Requirements for the small belt pulley of a robot's hip drive, measured from the gearmotor's face:

- It sits on the gearmotor's 6 mm shaft, which ends at 21 mm and has a flat 2.5 mm from its axis. A 6 mm thick clamp cap with two M3 screws, 11 mm apart, is drawn onto the flat from the side.
- The motor's mounting plate reaches to 6 mm.
- Belt: AT5, 20 mm wide, centred at 24.75 mm. It drives a 48-tooth wheel at 3:1 and pulls up to 393 N, so the pulley passes on 5 N m.
- Two belt flanges, 20 mm bore and 1.5 mm thick, are pressed on against the teeth.
- A bearing of 8 × 16 × 5 mm, from 37 to 42 mm, steadies the outer end.
- The torque reverses at every stride.
- Quantity: two a year.

The ratio gives 16 teeth. At that size the belt pulls hard on a slender shaft, so the pulley ends in an 8 mm journal for the outer bearing, which shares the 393 N with the gearhead.

It is turned from 7075-T6, with bore and journal in one chucking so that they are in line. The teeth are hobbed over a length of 20.5 mm. Their roots are 21.8 mm across and the flange seats 20.06 mm, so the hob runs out freely at both ends. Flanges in one piece with the pulley would be in its way.

The 19.5 mm hub lets the inner flange slide over it. One side of the hub is milled away to 2 mm from the axis. The cap then meets the shaft's flat before it meets the hub, with 0.5 mm left to draw up, and grips without play in both directions. The bore's floor stops on the shaft's end and sets the position.

The part in CadQuery (millimetres):

```python
"""Hip pinion. The floor of its bore stops on the end of the gearhead's shaft.
z runs along the shaft and counts from the robot's middle; the gearmotor's face lies at z = 74."""

import math
import cadquery as cq

LEAD_IN = 0.4
SMALL_BEARING = (8, 16, 5)
MOTOR_SHAFT = 6
MOTOR_SHAFT_L = 21
MOTOR_FLAT = 2.5
CAP_T, CAP_GAP, CAP_SCREW_X = 6, 0.5, 5.5  # two M3, tightened to 1.1 N m, draw the cap onto the shaft's flat
HIP_PLATE_X = 80
BELT_PITCH = 5
BELT_LAND = 0.6
TOOTH_GAP = (2.7, 1.25)
PINION_TEETH, PINION_FLANK = 16, 30
PINION_R = PINION_TEETH * BELT_PITCH / (2 * math.pi)
MOTOR_PLATE_T = 6
MOTOR_X = HIP_PLATE_X - MOTOR_PLATE_T
TEETH_X = (88.5, 109)
PINION_X, PINION_HUB, PINION_PLATE_X, PINION_FLANGE = 80.8, 19.5, 111, (30, 20, 1.5)  # outside, bore, thickness


def tooth_gap(pitch_r, flank):
    """A gap of an AT5 pulley, as its hob leaves it."""
    (root, depth), outside = TOOTH_GAP, pitch_r - BELT_LAND
    mouth = root / 2 + (depth + BELT_LAND) * math.tan(math.radians(flank))
    return (
        cq.Workplane("XY", origin=(0, 0, TEETH_X[0]))
        .polyline([(outside - depth, -root / 2), (pitch_r, -mouth), (pitch_r, mouth), (outside - depth, root / 2)])
        .close()
        .extrude(TEETH_X[1] - TEETH_X[0])
    )


PINION_D, PINION_END = 2 * (PINION_R - BELT_LAND), PINION_PLATE_X + SMALL_BEARING[2]
FLANGE_SEAT, FLANGE_X = PINION_FLANGE[1] + 0.06, (TEETH_X[0] - PINION_FLANGE[2], TEETH_X[1] + PINION_FLANGE[2])
PINION_PROFILE = [  # radius, z
    (MOTOR_SHAFT / 2, PINION_X + LEAD_IN),
    (MOTOR_SHAFT / 2 + LEAD_IN, PINION_X),
    (PINION_HUB / 2 - LEAD_IN, PINION_X),
    (PINION_HUB / 2, PINION_X + LEAD_IN),
    (PINION_HUB / 2, FLANGE_X[0]),
    (FLANGE_SEAT / 2, FLANGE_X[0] + LEAD_IN),
    (FLANGE_SEAT / 2, TEETH_X[0]),
    (PINION_D / 2, TEETH_X[0]),
    (PINION_D / 2, TEETH_X[1]),
    (FLANGE_SEAT / 2, TEETH_X[1]),
    (FLANGE_SEAT / 2, FLANGE_X[1] - LEAD_IN),
    (FLANGE_SEAT / 2 - LEAD_IN, FLANGE_X[1]),
    (5, FLANGE_X[1]),
    (5, PINION_PLATE_X),
    (SMALL_BEARING[0] / 2, PINION_PLATE_X),
    (SMALL_BEARING[0] / 2, PINION_END - LEAD_IN),
    (SMALL_BEARING[0] / 2 - LEAD_IN, PINION_END),
    (0, PINION_END),
    (0, MOTOR_X + MOTOR_SHAFT_L),
    (MOTOR_SHAFT / 2, MOTOR_X + MOTOR_SHAFT_L),
]

pinion = cq.Workplane("XZ").polyline(PINION_PROFILE).close().revolve(360, (0, 0, 0), (0, 1, 0))

gap = tooth_gap(PINION_R, PINION_FLANK)
for k in range(PINION_TEETH):
    pinion = pinion.cut(gap.rotate((0, 0, 0), (0, 0, 1), k * 360 / PINION_TEETH))

# The notch in the hub in which its cap is drawn onto the flat of the gearhead's shaft, and the two threads
floor = CAP_GAP - MOTOR_FLAT
notch = cq.Workplane("XY", origin=(0, -PINION_HUB, PINION_X)).box(
    2 * PINION_HUB, PINION_HUB + floor, CAP_T + 0.2, centered=(True, False, False)
)
threads = (
    cq.Workplane("XZ", origin=(0, floor, PINION_X + CAP_T / 2))
    .pushPoints([(-CAP_SCREW_X, 0), (CAP_SCREW_X, 0)])
    .circle(3 / 2)
    .extrude(-PINION_HUB)
)
pinion = pinion.cut(notch).cut(threads)

result = pinion
```
